A screen arm's column needs a footing in front of a machine's frame, and this piece links column, frame post and a levelling foot on the bench, 25 times a year. From the centre of the 20 mm square post, the 35 mm square column stands 30 mm to the left and 63 mm forward, its lower face 81 mm above the bench and fixed from below by two M6 screws 16 mm apart front to back; one M6 screw comes through the post from the right, 68.5 mm above the bench. The column presses down with up to 860 N, the foot has an M8 stem, a 32 mm pad and a height of 50 to 60 mm, and a drip tray's wall, 55 mm high, stands 16 mm in front of the post's centre and must not be touched.

This is a short beam: pressed down in front, propped by the foot, held at the post. A sawn and drilled bar does it, in 6061, powder coated against buffer drips.

Its top is at 81 mm, and it must pass over the 55 mm tray wall. A section 25 mm high and 40 mm wide clears the wall by 1 mm and gives the whole column a seat.

The M8 thread for the foot lies 36 mm forward of the post's centre. There the 32 mm pad clears the tray wall by 4 mm. The column then stands 27 mm in front of the foot: 860 N × 27 mm = 23.2 N m. With the thread's hole taken off, the stress is 23,200 ÷ (32 × 25² ÷ 6) = 7 MPa. The post's screw holds the tail down with 23.2 N m ÷ 36 mm = 645 N.

The bar is 100 mm long and ends flush with the post's rear face. The threads for post and foot are 17 mm deep, since aluminium needs long engagement.

The model, in FreeCAD:

```python
"""Outrigger.

The solid's origin is on its underside, below the column's centre: 30 mm to the left of the post's centre, 63 mm in front of it
and 56 mm above the bench. x points right, y to the rear and z up. The places in the constants are the machine's, from the middle
of its cabinet's front, on the bench.
"""

import FreeCAD as App
import Part
from FreeCAD import Vector

DOWN = Vector(0, 0, -1)
RIGHT = Vector(1, 0, 0)
BOTH = (-1, 1)
PITCH = {3: 0.5, 4: 0.7, 5: 0.8, 6: 1, 8: 1.25}
CORE = {3: 2.5, 4: 3.3, 5: 4.2, 6: 5, 8: 6.8}
CLEAR = {3: 3.4, 4: 4.5, 5: 5.5, 6: 6.6, 8: 9}
POST = 20
POST_X = 231
FRONT_POST_Y = -342
BAY_X = POST_X - POST / 2
COLUMN_AT = (201, -405)
COLUMN_SCREWS = 16
OUTRIGGER_SIZE, OUTRIGGER_Z, OUTRIGGER_FRONT, LEVELLER_Y = (40, 25), 56, -432, -378


def seats(way, points):
    """Places for screws and holes: way points out of the work, toward the driver."""
    return [(Vector(*point), way) for point in points]


def sunk(places, depth):
    return [(point - way * depth, way) for point, way in places]


def seen_from(origin, places):
    return [(point - origin, way) for point, way in places]


OUTRIGGER_AT = Vector(*COLUMN_AT, OUTRIGGER_Z)
COLUMN_FOOT_SCREWS = seats(DOWN, [(COLUMN_AT[0], COLUMN_AT[1] + side * COLUMN_SCREWS / 2, OUTRIGGER_Z) for side in BOTH])
OUTRIGGER_SCREW = seats(RIGHT, [(BAY_X + POST, FRONT_POST_Y, OUTRIGGER_Z + OUTRIGGER_SIZE[1] / 2)])
LEVELLER_SEAT = seats(DOWN, [(COLUMN_AT[0], LEVELLER_Y, OUTRIGGER_Z)])


def drill(shape, places, d, depth):
    for point, way in places:
        shape = shape.cut(Part.makeCylinder(d / 2, depth, point, way * -1))
    return shape


def tap(shape, places, d, depth):
    """Blind threads, drilled three pitches deeper."""
    shape = drill(shape, places, d, depth)
    return drill(shape, places, CORE[d], depth + 3 * PITCH[d])


def make_outrigger():
    width, height = OUTRIGGER_SIZE
    front = OUTRIGGER_FRONT - COLUMN_AT[1]
    rear = FRONT_POST_Y + POST / 2 - COLUMN_AT[1]
    bar = Part.makeBox(width, rear - front, height, Vector(-width / 2, front, 0))
    bar = drill(bar, seen_from(OUTRIGGER_AT, COLUMN_FOOT_SCREWS), CLEAR[6], height)
    bar = tap(bar, seen_from(OUTRIGGER_AT, sunk(OUTRIGGER_SCREW, POST)), 6, 17)
    bar = tap(bar, seen_from(OUTRIGGER_AT, LEVELLER_SEAT), 8, 17)
    return bar


result = make_outrigger()
Part.show(result)
```
